Design the panel that closes the back of a robot's column and carries everything that plugs in there. It should come off as one wired unit, so that the backup cells can be changed.

Datum: the column's middle line at its mounting face, z up. The column's rear face is 121 mm wide and 165 high, with an opening 102 mm wide from z 8 to 155. M4 threads lie at y ±55.7, z 9, 83 and 157, and one for earthing at y −55.7, z 23.

Outside: two M25 cable glands with 30 mm nuts, two M12 and one M10 air unions, a 15-pole D-sub. Inside, on M3 standoffs: a circuit board with holes 48 x 52 mm apart, a cell holder with two holes 36 mm apart, a power socket with two holes 26 x 35 mm apart on the diagonal. An M4 earth stud too. Indoors, 1,200 robots a year with one each.

Nothing here carries more than cables and a hand's push on a plug, so a flat sheet will do: DC01, 2 mm, laser cut. It is soft enough for clinched standoffs and an earth stud, which leave no screw heads outside.

The panel is 120 x 160 mm with 3 mm corners, just inside the column's outline, and overlaps the opening on every side. Seven 4.5 mm holes match the threads.

The air unions and the D-sub sit near the top. The glands are staggered, one at z 85 and one at z 36, each on its own side of the middle. The power socket stands behind the upper gland, so its thick cable runs straight in; the board takes the other side, and the cells go below the socket. Eight 4.2 mm holes take the standoffs.

It is powder coated, with the earth points masked to leave bare metal.

The model, in build123d:

```python
"""Rear panel, drawn flat as seen from behind the robot: x is the column's y, y is its height z, and the sheet's inner face lies on z = 0."""

from build123d import *

CLEAR = {3: 3.4, 4: 4.5, 5: 5.5, 6: 6.6, 8: 9}
SHEET_T = 2
STANDOFF_HOLE = 4.2
PANEL_W, PANEL_Z, PANEL_CORNER = 120, (3, 163), 3
PANEL_SCREWS = [(s * 55.7, z) for s in (-1, 1) for z in (9, 83, 157)] + [(-55.7, 23)]  # the last one is the earth screw
GLANDS, GLAND_THREAD = [(-24, 85), (18, 36)], 25  # M25 x 1.5
PANEL_AIR_6, PANEL_AIR_4, PANEL_DSUB = [(-35, 139), (-35, 118)], (-16, 139), (26, 139)
AIR_6, AIR_4 = (6, 12, 14, 7), (4, 10, 12, 7)  # tube, thread, across flats, height of the head
POWER_SOCKET_AT = (-30, 88.5)
POWER_SOCKET_EARS = (13, 17.5)
DSUB_HOLE = (29, 11.5)
DSUB_PITCH = 33.3
BOARD_AT = (19, 94)
BOARD_PITCH = (48, 52)
CELLS_AT = (-30, 37)
CRADLE_PITCH = 36
EARTH_AT = (42, 18)


def moved(points, by):
    return [(x + by[0], y + by[1]) for x, y in points]


BOARD_HOLES = [(sx * BOARD_PITCH[0] / 2, sy * BOARD_PITCH[1] / 2) for sx in (-1, 1) for sy in (-1, 1)]
CRADLE_HOLES = [(0, s * CRADLE_PITCH / 2) for s in (-1, 1)]
SOCKET_HOLES = [(-s * POWER_SOCKET_EARS[0], s * POWER_SOCKET_EARS[1]) for s in (-1, 1)]
PANEL_STANDOFFS = moved(BOARD_HOLES, BOARD_AT) + moved(CRADLE_HOLES, CELLS_AT) + moved([(-x, y) for x, y in SOCKET_HOLES], POWER_SOCKET_AT)


def pierce(holes, dsub):
    """Cuts round holes (diameter, places) and a D-sub's window from the sketch being built."""
    for d, places in holes:
        with Locations(*places):
            Circle(d / 2, mode=Mode.SUBTRACT)
    with Locations(dsub):
        RectangleRounded(*DSUB_HOLE, 2, mode=Mode.SUBTRACT)
        SlotCenterToCenter(DSUB_PITCH, 3.2, mode=Mode.SUBTRACT)


def rear_panel_flat():
    with BuildSketch() as flat:
        with Locations((0, sum(PANEL_Z) / 2)):
            RectangleRounded(PANEL_W, PANEL_Z[1] - PANEL_Z[0], PANEL_CORNER)
        pierce([(CLEAR[4], PANEL_SCREWS), (GLAND_THREAD + 0.5, GLANDS), (AIR_6[1] + 0.3, PANEL_AIR_6), (AIR_4[1] + 0.3, [PANEL_AIR_4]), (STANDOFF_HOLE, PANEL_STANDOFFS), (4, [EARTH_AT])], PANEL_DSUB)
    return flat.sketch


with BuildPart() as panel:
    extrude(rear_panel_flat(), amount=SHEET_T)

result = panel.part
```
